A sea temperature and salinity recorder is held alongside a steel pipe under a buoy by two split clamps, 160 mm apart. This is the fixed half of one clamp.

From the pipe's axis, with x toward the recorder and the split at mid-plane:
- Pipe: 33.7 mm outside. Recorder: 80 mm outside, parallel, at x = 128.
- A 10 mm square bar is welded along the pipe at x = 0, on this half's side, to stop turning.
- The other half brings M8 bolts at x = −34, 52 and 184. They reach 26 mm past mid-plane.
- The halves must grip before they touch.
- The recorder weighs 4.5 kg; the ship's roll doubles that to 88 N. Its centre of mass lies between the clamps, about 32 mm from one of them, so that one bears four fifths: 70 N at 128 mm.
- It must not scratch the recorder's plastic case, nor corrode.
- Fleet need: 24 a year.

Acetal suits a clamp that sits in sea water against a plastic case: it does not corrode, takes up little water and is softer than metal. The outline is cut from 20 mm plate by water jet, as a laser would melt and burn acetal this thick and set formaldehyde free, and the bolt holes are then drilled and tapped from the split edge.

The block runs from x = −50 to 200 and reaches 54 mm from mid-plane, which leaves 14 mm over the recorder. Its edge stops 1 mm short of mid-plane, so two such halves keep a 2 mm gap to close on.

Plastic threads need length. They are 30 mm deep, and the bolts fill 25 mm of that, about three diameters. An 8 mm hole leaves 6 mm of wall on each side of the 20 mm plate.

The bar's slot is 10.8 mm wide. The load's twist is 70 N × 128 mm = 9.0 N m, which presses the slot's side with about 410 N, or 2.1 MPa over 20 × 10 mm.

CAD program (FreeCAD, mm):

```python
"""Clamp base."""

import FreeCAD as App
import Part
from FreeCAD import Vector

PIPE_D = 33.7
PITCH = {2.5: 0.45, 3: 0.5, 4: 0.7, 5: 0.8, 6: 1, 8: 1.25, 12: 1.75}  # ISO metric coarse
CT_D = 80
CT_OFFSET = 128
KEY = 10
KEY_PLAY = 0.8
CLAMP_T, CLAMP_H, CLAMP_GAP, CLAMP_ENDS, CLAMP_BOLTS, CLAMP_THREAD = 20, 54, 2, (-50, 200), (-34, 52, 184), 30


def aim(point, direction):
    """A place whose z axis points along direction."""
    return App.Placement(Vector(*point), App.Rotation(Vector(0, 0, 1), Vector(*direction)))


def tapped_hole(size, depth):
    """The room that a blind tapped hole takes, from z = 0 down."""
    core, floor = size - PITCH[size], -depth - 3 * PITCH[size]
    thread = Part.makeCylinder(size / 2, depth, Vector(0, 0, -depth))
    drill = Part.makeCylinder(core / 2, -depth - floor, Vector(0, 0, floor))
    return thread.fuse(drill)


def clamp_blank():
    """One of two halves that close on the pipe at x = 0 and on the recorder."""
    z = -CLAMP_T / 2
    blank = Part.makeBox(
        CLAMP_ENDS[1] - CLAMP_ENDS[0],
        CLAMP_H - CLAMP_GAP / 2,
        CLAMP_T,
        Vector(CLAMP_ENDS[0], CLAMP_GAP / 2, z),
    )
    corners = [
        e for e in blank.Edges
        if abs(e.CenterOfMass.y - CLAMP_H) < 0.01 and abs(e.CenterOfMass.z) < 0.01
    ]
    blank = blank.makeFillet(6, corners)

    key_w, key_h = KEY + KEY_PLAY, PIPE_D + 2 * (KEY + KEY_PLAY)
    pipe = Part.makeCylinder(PIPE_D / 2, CLAMP_T, Vector(0, 0, z))
    key = Part.makeBox(key_w, key_h, CLAMP_T, Vector(-key_w / 2, -key_h / 2, z))
    recorder = Part.makeCylinder(CT_D / 2, CLAMP_T, Vector(CT_OFFSET, 0, z))
    return blank.cut(pipe).cut(key).cut(recorder)


part = clamp_blank()
for x in CLAMP_BOLTS:
    place = aim((x, CLAMP_GAP / 2, 0), (0, -1, 0))
    part = part.cut(tapped_hole(8, CLAMP_THREAD).transformed(place.toMatrix()))

result = part.removeSplitter()
Part.show(result)
```
